A rolling toy robot has two legs that only appear to walk. The same leg should serve both sides. Datum: the axle, 28.5 mm above the floor; distances in mm, rearward and up. The body leans back 2 degrees.

- A crank pin circles the axle at 18 radius.
- A fixed guide pin is at (30.5, 96).
- Both pins have 8 mm journals, 1.7 long between seat and head, and must run free.
- The leg carries the arm's pin 6 ahead of its crank hole and 152.5 above it. That pin's nut has an 8 mm spigot with flats 7 apart, and must not turn.
- A fixed 12 mm spacer at (46.5, 160.5) stands in the leg's plane.
- The feet must not touch the floor. The crank turns at 100 rpm.
- Light, no sharp corners; 200,000 a year.

The leg carries almost nothing, and its weight has to be lifted at every turn. It is therefore 1 mm card, cut with all its holes in one stroke of the die. Being flat, it can be turned over for the other side. On 1.7 mm journals it keeps 0.7 mm of play.

Crank hole and guide slot are 8.6 mm wide. The guide pin is 82.7 to 118.7 mm from the crank pin. With the slot 31 mm to the rear, that is 76.7 to 114.6 mm up the leg. The slot's end centres are at 60 and 117 mm, so the pin never hits an end.

The sole is 7.5 mm below the crank hole. That leaves 3.2 mm of card under the hole, and the toe still clears the floor by about 2 mm as the leg rocks. The upper rear corner stops 134 mm up and passes the spacer with 4.3 mm to spare. The nut's hole is 7.2 x 8.2 mm. Corners have a 2 mm radius.

The part in build123d (millimetres):

```python
"""Leg. The origin is its crank hole, not the axle; x runs rearward and y up the leg."""

from build123d import *

CARD = 1.0  # thickness of the board
KEYHOLE, KEYHOLE_R = (7.2, 8.2), 3  # takes a spigot with two flats
RUNNING_HOLE = 8.6
CORNER = 2  # radius at the corners of the card links
LEG = [(-53, -7.5), (15, -7.5), (42, -3.5), (60, 7), (42, 134), (15, 138), (8, 162), (-26, 160), (-23, 50), (-65, 26)]
LEG_SLOT_X, LEG_SLOT = 31, (60, 117)
ARM_PIN = (-6, 152.5)

with BuildPart() as leg:
    with BuildSketch() as blank:
        Polygon(*LEG, align=None)
        fillet(blank.vertices(), CORNER)
        Circle(RUNNING_HOLE / 2, mode=Mode.SUBTRACT)
        with Locations(ARM_PIN):
            RectangleRounded(*KEYHOLE, KEYHOLE_R, mode=Mode.SUBTRACT)
        with Locations((LEG_SLOT_X, sum(LEG_SLOT) / 2)):
            SlotCenterToCenter(LEG_SLOT[1] - LEG_SLOT[0], RUNNING_HOLE, rotation=90, mode=Mode.SUBTRACT)
    extrude(amount=CARD)

result = leg.part
```
